Choose the part that turns mains of 100 to 240 V, up to 7.1 A, into direct current for a 550 W server supply. It must give its heat to an upright, live heat sink, with an M3 screw 15.6 mm above the board, and solder into four 1.5 mm holes at 5.08 mm pitch, in a row centred under the screw and 2.5 mm in front of the sink's face. A sink fin runs 20.2 mm above the board, and the next device begins 11.8 mm to one side of the screw.

At 7.1 A the average current is 6.4 A, and it always passes two diodes: 6.4 × 2 × 0.85 V is about 11 W. That is too much for a part standing free in the air, so it is a flat GBU bridge, bought, whose insulated epoxy back lies on the sink.

It is rated 15 A and 800 V. The crest of 240 V is 340 V, so surges have more than twice that before the diodes break down.

The body is 22 mm wide, 18.5 high and 3.5 thick, with a 3.2 mm hole for the screw. Its top ends 19.1 mm above the board, 1.1 below the fin, and its flank stays 0.8 mm from the next device. Four 1.2 mm leads drop straight into the row of holes, so they need no forming.

The part in FreeCAD (millimetres):

```python
"""Bridge rectifier. An insulated power package whose back lies on the heat sink."""

import FreeCAD as App
import Part
from FreeCAD import Vector

BOARD_T = 1.6
SINK_X = 30
DEVICE_Z, LEAD_X = 15.6, SINK_X - 2.5  # the devices' screws lie between two fins
BRIDGE_T = 3.5
LEAD_D = 1.2
LEADS = [(0, 7.62 - 5.08 * k) for k in range(4)]
LEAD_L = BOARD_T + 1.2

width = 22
height = 18.5
hole_down = 3.5

back, top = SINK_X - LEAD_X, DEVICE_Z + hole_down

device = Part.makeBox(
    BRIDGE_T, width, height, Vector(back - BRIDGE_T, -width / 2, top - height)
)
hole = Part.makeCylinder(
    3.2 / 2, BRIDGE_T + 2, Vector(back - BRIDGE_T - 1, 0, DEVICE_Z), Vector(1, 0, 0)
)
device = device.cut(hole)

leads = [
    Part.makeCylinder(LEAD_D / 2, LEAD_L + top - height + 1, Vector(x, y, -LEAD_L))
    for x, y in LEADS
]

result = device.multiFuse(leads).removeSplitter()
Part.show(result)
```
